Each drive wheel of a 12 kg robot mower needs a part that joins its gearmotor to the chassis wall and supports the 12 mm output shaft outside the gearbox, 120,000 a year. From the common face of the wall's collar and screw bosses, outward along the shaft: the gearmotor's flange lies at 0 with a 24 mm pilot 2 mm high and four M3 threads on a 36 mm circle; the wall has a 44 mm opening with a flat collar 52 mm across, and four screw bosses on a 54 × 38 pattern; a 6901 bearing (24 × 6) and a 12 × 22 × 7 shaft seal have to fit before the wheel's driver begins at 23. The tyre's middle is at 32, where bumps put 118 N on it, the motor's peak torque is 8 N m, and hose water must stay out.

Gearbox and outer bearing hold the same shaft, so their seats must share one axis, and they must not creep under load. That calls for metal. At this volume I die-cast it in aluminium and machine only the motor's face and the seats for pilot, bearing and seal, all in one chucking. The face counts too: a pilot 2 mm high centres the gearbox but can't square it.

A 4 mm plate, 67 × 55 mm, carries a snout that ends 18 mm out, 5 mm short of the wheel's driver. The bearing slides in from the back against a shoulder, and the gearmotor's pilot then traps it, so it needs no ring. The seal sits beyond it, behind a small lip.

Bumps tilt the plate with 118 × 32 = 3.8 N m. Over the 38 mm between screw rows that is 50 N for each of two screws, and the 8 N m of torque adds about 60 N sideways on each of the four. A groove for a 45 × 2 O-ring lies on the wall's collar, outside the motor's screws and inside the chassis screws. The holes of the motor's four screws therefore lead into the dry side, and each of these screws needs a captive O-ring under its head.

The model, in OpenSCAD:

```openscad
// Motor mount. From the face that the gearmotor and the chassis wall bear on, z outward.

$fn = 96;
eps = 0.01;

CLEAR_D = 4.3;
MOUNT_T = 4;
MOUNT_BOLTS = [27, 19];
GEARMOTOR_PCD = 36;
HOLE_DRAFT = 1.5;

MOUNT_END = 18;
MOUNT_SEATS = [[12.03, 0.5], [12.03, 2], [12.01, 2.3], [12.01, 8], [11.3, 8], [10.98, 8.6], [10.98, 15.8], [7, 15.8]];
MOUNT_SEAT_R = 12.5; // at the bearing face

function lean(height, draft) = height * tan(draft);

// d across at z0, narrowing toward z1; a negative draft widens it.
module cone(z0, z1, d, draft) {
    translate([0, 0, z0])
        cylinder(h = z1 - z0, r1 = d / 2, r2 = d / 2 - lean(z1 - z0, draft));
}

// d across at the bearing face, widening outward.
module hole(d) {
    cone(-eps, MOUNT_T + eps, d - 2 * lean(eps, HOLE_DRAFT), -HOLE_DRAFT);
}

module plate(w, l, r, draft) {
    hull()
        for (x = [-1, 1], y = [-1, 1])
            translate([x * (w / 2 - r), y * (l / 2 - r), 0])
                cone(0, MOUNT_T, 2 * r, draft);
}

module mount() {
    y = MOUNT_BOLTS[0];
    z = MOUNT_BOLTS[1];

    difference() {
        union() {
            plate(2 * y + 13, 2 * z + 17, 6, 3);
            cone(1, MOUNT_END, 30, 1.6);
        }

        // the seats, and the groove of the 45 x 2 O-ring
        rotate_extrude()
            polygon(concat(
                [[0, -eps], [MOUNT_SEAT_R, -eps], [MOUNT_SEAT_R, 0]],
                MOUNT_SEATS,
                [[6.85, MOUNT_END], [6.85, MOUNT_END + eps], [0, MOUNT_END + eps]]
            ));
        rotate_extrude()
            polygon([[22.2, -eps], [25.1, -eps], [25.1, 0], [25, 1.5], [22.3, 1.5], [22.2, 0]]);

        for (angle = [0 : 90 : 270])
            rotate([0, 0, angle])
                translate([GEARMOTOR_PCD / 2, 0, 0])
                    hole(3.2);
        for (sx = [-1, 1], sy = [-1, 1])
            translate([sx * y, sy * z, 0])
                hole(CLEAR_D);
    }
}

mount();
```
